One hollow post ties a table lamp's foot together and lets the flex up into the arms. Distances run downward from the end face of the lowest joint's stem.

- Above the face: an M10x1 socket, tapped 9.5 mm deep. At least 7 mm should be engaged.
- Below it, a stack with 10.5 mm holes: a neck of 41 mm, sheet of 0.8 mm and 14 mm of ballast, together 55.8 mm.
- Under the stack: a 0.9 mm washer and an M10x1 nut, 8.4 mm high, which pulls everything tight.
- The cover below is 76.8 mm from the face, and wiring needs the last 8 mm.
- A 4.4 mm sheathed flex passes through and moves a little in use.
- The arms put up to 2.1 N m of bending on the post.
- Hidden, indoors, 600 a year.

The length is a sum: 8 mm in the socket, 55.8 of stack, 0.9 of washer, 8.4 of nut and 1.9 to spare make 75 mm. The lower end then stops 67 mm below the face, clear of the wiring.

I cut it from 10 x 1.5 mm steel tube, S355, and thread only the ends: 9 mm at the top and 16 mm at the bottom. The longer thread lets the nut draw up whatever the stack's tolerances leave.

The 7 mm bore passes the 4.4 mm flex easily, and both mouths are chamfered by 0.4 mm so the sheath doesn't rub on an edge. Under the thread about 0.9 mm of wall remains. If the post alone took the bending, 2.1 N m on 39 mm³ would give 54 MPa, so the clamped stack is help it doesn't depend on. Zinc plating is enough for a hidden part.

The model, in CadQuery:

```python
"""Base nipple. z = 0 is its upper end, 8 mm up inside the socket, and z runs down."""

import cadquery as cq

TUBE_D = 10
TUBE_WALL = 1.5
TUBE_BORE, TUBE_MOUTH = TUBE_D - 2 * TUBE_WALL, 7.8  # mouths countersunk for the flex
BASE_NIPPLE = 75

result = (
    cq.Workplane("XY")
    .circle(TUBE_D / 2)
    .circle(TUBE_BORE / 2)
    .extrude(BASE_NIPPLE)
    .edges("%CIRCLE")
    .edges(cq.selectors.RadiusNthSelector(0))
    .chamfer((TUBE_MOUTH - TUBE_BORE) / 2)
)
```
